- Holds the springs, buffers and switches behind a robot's sliding front bumper.
- Datum: floor plate's top, midway between two 4.5 mm slots at y = ±13 that allow 3 mm of fore-and-aft setting. x points forward.
- The bumper's flat ears face back at x = 30.5 and travel 8 mm rearward.
- Two springs, 10 mm outside, 30 mm long as fitted, push on the ears at y = ±26, z = 8.
- Two rubber buffers, 15 × 15 mm with M4 × 10 studs, at y = ±43, z = 8, act over the last 5 mm.
- Two microswitches lie flat at z = 16, each on two M2 screws 9.5 mm apart across the travel, centred at (−6.5, ±38).
- Room: the bumper's tongue slides over at z = 17; posts begin at y = ±59.
- Load: 400 N rearward on the buffers.
- 800 a year.

Springs, buffers and switches must keep their places relative to one another, so one solid block carries them all. Moving it in the plate's slots then sets the switching point for both sides at once. A bent bracket would need separate spring seats and nuts.

Flat aluminium bar, 25 × 16 mm, already has the needed height and is only sawn, to 104 mm. The front face lies at x = 12.5, so a 15 mm buffer stops 3 mm short of the ear and works over the last 5 mm of the 8. The springs need 30 mm, more than the 18 mm in front of the block, so they sit in pockets 12 mm deep. At 11 mm across, these guide the springs and leave 2.5 mm of metal above and below.

All threads are blind: M4 in front for the buffers, M4 below for the mounting screws, M2 on top. Aluminium drills quickly from these three sides in a tumble jig, and indoors it needs no coating.

The model, in CadQuery:

```python
"""Switch block. Holds the bumper's springs, buffers and switches."""

import cadquery as cq

PITCH = {2: 0.4, 3: 0.5, 4: 0.7, 5: 0.8, 6: 1.0, 8: 1.25, 10: 1.5}
SWITCH_BLOCK_X, SWITCH_BLOCK = 105.5, (25, 104, 16)
SWITCH_BLOCK_SCREW_Y = 13
SWITCH_BLOCK_THREAD = 8.2
RETURN_Y, RETURN_POCKET = 26, (11, 12)
BUFFER_Y = 43
BUFFER_STUD = 10
MICRO_X = 99
MICRO_Y = 38
MICRO_THREAD = 6.8
MICRO_PITCH = 9.5
SIDES = (1, -1)


def both_sides(points):
    return [(x, side * y) for x, y in points for side in SIDES]


SWITCH_BLOCK_SCREWS = both_sides([(SWITCH_BLOCK_X, SWITCH_BLOCK_SCREW_Y)])


def blind_thread(size, depth):
    """A tapped blind hole that goes down from z = 0, with its drilled end and point."""
    core, drilled = (size - PITCH[size]) / 2, depth + 2 * PITCH[size]
    return (
        cq.Workplane("XZ")
        .polyline([(0, 0), (0, -drilled - 0.6 * core), (core, -drilled), (core, -depth), (size / 2, -depth), (size / 2, 0)])
        .close()
        .revolve(360, (0, 0), (0, 1))
        .val()
    )


MICRO_SCREWS = [(MICRO_X, side * MICRO_Y + k * MICRO_PITCH / 2) for side in SIDES for k in SIDES]

front = cq.Workplane("YZ", origin=(SWITCH_BLOCK[0] / 2, 0, SWITCH_BLOCK[2] / 2))
bottom = cq.Workplane(cq.Plane(origin=(0, 0, 0), xDir=(1, 0, 0), normal=(0, 0, -1)))
top = cq.Workplane("XY", origin=(0, 0, SWITCH_BLOCK[2]))

buffer_threads = front.pushPoints([(side * BUFFER_Y, 0) for side in SIDES]).eachpoint(
    lambda loc: blind_thread(4, BUFFER_STUD + 1.2).moved(loc), useLocalCoordinates=True
)
block_threads = bottom.pushPoints([(x - SWITCH_BLOCK_X, y) for x, y in SWITCH_BLOCK_SCREWS]).eachpoint(
    lambda loc: blind_thread(4, SWITCH_BLOCK_THREAD).moved(loc), useLocalCoordinates=True
)
micro_threads = top.pushPoints([(x - SWITCH_BLOCK_X, y) for x, y in MICRO_SCREWS]).eachpoint(
    lambda loc: blind_thread(2, MICRO_THREAD).moved(loc), useLocalCoordinates=True
)

block = (
    cq.Workplane("XY")
    .box(*SWITCH_BLOCK, centered=(True, True, False))
    .copyWorkplane(front)
    .pushPoints([(side * RETURN_Y, 0) for side in SIDES])
    .hole(RETURN_POCKET[0], RETURN_POCKET[1])
)
for threads in (buffer_threads, block_threads, micro_threads):
    for thread in threads.vals():
        block = block.cut(cq.Workplane(obj=thread))

result = block
```
